- The raised centre of a spin coater's removable cup. The chuck turns inside it at up to 6,000 rpm, and liquid in the cup must not run down to the bearings.
- Depths are from the deck's top, in mm, on the spindle axis.
- Cup: 1 mm 304 sheet with a 68 hole in a flat ledge, top face 43.5 deep. The joint must be tight and easy to wipe. The seated cup can lie up to 1 off centre.
- Chuck: 28 across, top 20 deep. Finger nails lift it by its rim, whose underside is 21.5 deep. An exchange chuck, 85 across, has a 28 hub, where its underside is 19.5 deep.
- Drip collar below: turns with the spindle, 56 across, upper edge 50.5 deep. It should catch whatever comes through the neck.
- The cup is lifted straight up with the chuck removed.
- Resist, PGMEA, isopropanol; washed often.
- Volume: 100 a year.

A dam round a fast chuck has to be close, yet never touch. The lip has a 32 mm bore. That leaves 2 mm round the exchange chuck's 28 mm hub, and still 1 mm when the cup lies off centre.

The lip is 23.5 mm deep. It stands 20 mm above the ledge, so liquid would have to rise that far to get in. It also ends 2 mm below the chuck's rim, which leaves room for finger nails, and it clears the exchange chuck by 4 mm.

Walls this steep cannot be spun from the middle of the cup's blank, so the neck is turned from 304. Its rim is 68 mm across and 1 mm thick like the cup's sheet, so both edges melt evenly when welded. Then the joint is polished.

Outside, the neck steps down over a 54 mm boss, with radii of 2.5 and 4 mm that a cloth can follow. Inside, it widens to 50 mm at the bottom, so drips from its edge land on the 56 mm collar. With the cup 1 mm off centre, the edge still lies 2 mm inside the collar. A wall kept at 1.5 mm right down would open the bottom to 55 mm, but then one side of the edge would hang 0.5 mm outside the collar with the cup off centre, and drips from there would miss it.

The model, in CadQuery:

```python
"""Cup neck. The cup's raised centre, which is too steep to be spun from the middle of its blank. The deck's top is z = 0."""

import cadquery as cq

SPUN_T = 1
NECK_D, NECK_FOOT_D, NECK_DEPTH = 34, 38, 23.5
BOSS_D, BOSS_DEPTH, BOSS_FOOT_D, BOSS_R = 54, 35, 58, 4
LEDGE_DEPTH = 43.5
SEAM_D, NECK_WALL = 68, 1.5  # the turned neck is welded into the ledge
SOLE_BORE = 50  # its edge drips on the 56 collar, even with the cup 1 off centre

NECK_BORE = NECK_D - 2 * SPUN_T
NECK_SOLE = -LEDGE_DEPTH - SPUN_T
# (radius, height, corner radius)
NECK_LINE = [(SEAM_D / 2, -LEDGE_DEPTH), (BOSS_FOOT_D / 2, -LEDGE_DEPTH, BOSS_R), (BOSS_D / 2, -BOSS_DEPTH, BOSS_R), (NECK_FOOT_D / 2, -BOSS_DEPTH, 2.5), (NECK_D / 2, -NECK_DEPTH)]
NECK_INSIDE = [(SOLE_BORE / 2, NECK_SOLE), (BOSS_D / 2 - 2 * NECK_WALL, -BOSS_DEPTH - NECK_WALL), (NECK_FOOT_D / 2 - NECK_WALL, -BOSS_DEPTH - NECK_WALL),
               (NECK_BORE / 2, -NECK_DEPTH)]

neck = (
    cq.Workplane("XZ")
    .polyline([(SEAM_D / 2, NECK_SOLE), *NECK_INSIDE, *[p[:2] for p in reversed(NECK_LINE)]])
    .close()
    .revolve(360, (0, 0), (0, 1))
)

# each corner of the line is the only edge of its radius
for corner, _, fillet_r in NECK_LINE[1:-1]:
    neck = neck.edges("%CIRCLE").filter(lambda e: abs(e.radius() - corner) < 1e-4).fillet(fillet_r)

result = neck
```
